Two pumps hang under the plastic nose tray of a spraying drone. The tray is only 2.5 mm thick, so it needs a part beneath it that spreads their load and shields their outer sides from knocks.

Datum: the tray's underside, on the centre line, level with the middle of the pumps; y runs forward. Each pump, 0.39 kg, hangs on four rubber mounts 12 mm across with M4 studs, at x = ±66 and ±122, y = ±24. The pumps' axes lie 65.5 mm below the tray, and they reach out to x = ±130 in valve plugs 10 mm thick, at y = 42. Two flow meters hang by M3 screws at x = ±21 and ±39, y = −22. A cable grommet 18 mm across comes through at (0, 16).

Keep within x ±138, as the nose cover's screws go up from below through 10 mm wells in the tray at x = ±143, y = 32, and between y = −49 and y = 55, where other fittings begin. Jolts reach 3 g. Spray and rinse water are constant. 2,400 a year.

A plate with a turned-down cheek at each end spreads the load and guards the pumps in one piece. It is 2 mm 5052-H32, laser-cut, bent twice and powder-coated against the spray.

The plate is 272 mm wide and 96 mm deep, so all eight studs pass through metal. At 3 g a pump pulls with 0.39 × 9.81 × 3 = 11.5 N, about 3 N a mount. The cheeks' inner faces stand at x = ±134, 4 mm outside the pumps, which leaves them some room to sway on their rubber.

In front the cheeks reach 70 mm down, just past the pumps' axes. They slope up to 14 mm at the back. Each has a window in it. They end at y = 52, 5 mm ahead of the valve plugs and 3 mm short of the fittings in front. If they ended at y = 42, level with the middle of the plugs, the front 5 mm of each plug, the widest part of its pump, would stand unguarded. The studs have 4.5 mm holes and the meters 3.4 mm ones. A 22 mm hole clears the grommet, so that only rubber touches the cables.

The part in FreeCAD (millimetres):

```python
"""Pump carrier. Plate under the nose tray whose cheeks guard the pumps.
Z = 0 is the tray's underside. Y runs backward here, and the middle of the pumps lies at Y = -230."""

import math
import FreeCAD as App
import Part
from FreeCAD import Vector

SIDES = (1, -1)
CLEAR = {3: 3.4, 4: 4.5, 5: 5.5, 6: 6.6}
NOSE_LEAD_HOLE = (0, -246)
CARRIER_T, CARRIER_HALF, CARRIER_Y, CARRIER_DROP = 2, 136, (-186, -282), 70  # the front edge lies 5 mm ahead of the pumps' valve plugs
PUMP_X = 94
PUMP_Y = -230
PUMP_FEET = [(28 * x, 24 * y) for x in SIDES for y in SIDES]
METER_X = 30
METER_Y = -208
METER_PITCH = 18

XZ = App.Placement(Vector(), App.Rotation(Vector(1, 0, 0), 90))  # normal -Y
YZ = App.Placement(Vector(), App.Rotation(Vector(1, 1, 1), 120))  # normal +X


def both_sides(points):
    """A closed outline from the points of its +X half."""
    return [*points, *((-p[0], *p[1:]) for p in reversed(points))]


def corners(points):
    """The lines and arcs through points (x, y) or (x, y, corner radius)."""
    marks = []
    for k, p in enumerate(points):
        here = Vector(p[0], p[1], 0)
        if len(p) < 3:
            marks.append([here])
            continue
        before, after = points[k - 1], points[(k + 1) % len(points)]
        back = (Vector(before[0], before[1], 0) - here).normalize()
        on = (Vector(after[0], after[1], 0) - here).normalize()
        half = back.getAngle(on) / 2
        reach = p[2] / math.tan(half)
        middle = (back + on).normalize() * (p[2] / math.sin(half) - p[2])
        marks.append([here + back * reach, here + middle, here + on * reach])
    edges = []
    for k, mark in enumerate(marks):
        if len(mark) == 3:
            edges.append(Part.Arc(*mark).toShape())
        following = marks[(k + 1) % len(marks)][0]
        if (following - mark[-1]).Length > 1e-4:
            edges.append(Part.LineSegment(mark[-1], following).toShape())
    return edges


def block(points, z0, z1, plane):
    """An outline on the plane, extruded from z0 to z1 along its normal."""
    prism = Part.Face(Part.Wire(corners(points))).extrude(Vector(0, 0, z1 - z0))
    prism.translate(Vector(0, 0, z0))
    return prism.transformed(plane.toMatrix())


def channel(half, leg, t):
    """The section of a sheet channel, bent on a radius of one thickness: its back on y = 0, its legs toward -Y."""
    return both_sides([(half, 0, 2 * t), (half, -leg), (half - t, -leg), (half - t, -t, t)])


PUMP_MOUNTS = [(side * PUMP_X + x, PUMP_Y + y) for side in SIDES for x, y in PUMP_FEET]
METER_SCREWS = [(side * METER_X + x * METER_PITCH / 2, METER_Y) for side in SIDES for x in SIDES]
CARRIER_HOLES = [(*p, CLEAR[4]) for p in PUMP_MOUNTS] + [(*p, CLEAR[3]) for p in METER_SCREWS] + [(*NOSE_LEAD_HOLE, 22)]
CARRIER_CHEEK = [(CARRIER_Y[0], 0), (CARRIER_Y[0], -14), (CARRIER_Y[1] + 22, -CARRIER_DROP, 5), (CARRIER_Y[1], -CARRIER_DROP, 5), (CARRIER_Y[1], 0)]
CARRIER_WINDOW = [(CARRIER_Y[0] - 24, -19, 3), (CARRIER_Y[1] + 17, -CARRIER_DROP + 12, 3), (CARRIER_Y[1] + 9, -CARRIER_DROP + 12, 3), (CARRIER_Y[1] + 9, -19, 3)]

carrier = block(channel(CARRIER_HALF, CARRIER_DROP, CARRIER_T), -CARRIER_Y[0], -CARRIER_Y[1], XZ)
carrier = carrier.common(block(CARRIER_CHEEK, -200, 200, YZ))
carrier = carrier.cut(block(CARRIER_WINDOW, -200, 200, YZ))
for x, y, d in CARRIER_HOLES:
    carrier = carrier.cut(Part.makeCylinder(d / 2, CARRIER_T, Vector(x, y, -CARRIER_T)))

result = carrier
Part.show(result)
```
